Inside the ABS wing grip of a clamping knob, this part carries the thread and presses on a coated steel bracket, across a slot 4.3 mm wide. Measured outward from the bracket's face, the M4 shaft has a retaining clip 7 mm across at 0.3 to 0.9 mm and its thread from 1.5 to 9.7 mm, while the grip, 13.5 mm round, begins at 0.5 mm and offers room up to 13 mm. Fingers turn the grip with 600 N mm, which should give about 650 N of pull that lasts for weeks without slackening; the knob is greased, wiped with 70% ethanol and undone at every change of syringe, and the pumps take 3,000 of these a year.

An ABS thread or face under a standing 650 N would creep and let the bracket go. So the whole clamping force stays in one piece of brass, from thread to bearing face, and the plastic only passes on the torque. C360 turns and taps quickly and runs well on a greased steel shaft.

The outside is 9.5 mm, which leaves about 2 mm of ABS round it. It is to be knurled against turning in the grip, and is drawn plain.

The bearing end is hollowed to 7.5 mm for the clip. The hollow is 2.8 mm deep, so the knob can still advance 1.3 mm before its thread reaches the end of the shaft's. The ring that remains has about 18 mm² in contact where the slot crosses it: 650 / 18 = 36 MPa, low for brass. At 11 mm long, the insert engages 6.9 mm of thread and leaves the shaft's tip 1.3 mm to advance.

CAD program (CadQuery, mm):

```python
"""Knob insert. Knurled outside, and hollowed for the shaft's clip."""

import cadquery as cq

SHAFT_D = 4
INSERT_D = 9.5
INSERT_L = 11
CLIP_ROOM = (7.5, 2.8)

result = (
    cq.Workplane("XY")
    .circle(INSERT_D / 2)
    .circle(SHAFT_D / 2)
    .extrude(INSERT_L)
    .cut(cq.Workplane("XY").circle(CLIP_ROOM[0] / 2).extrude(CLIP_ROOM[1]))
)
```
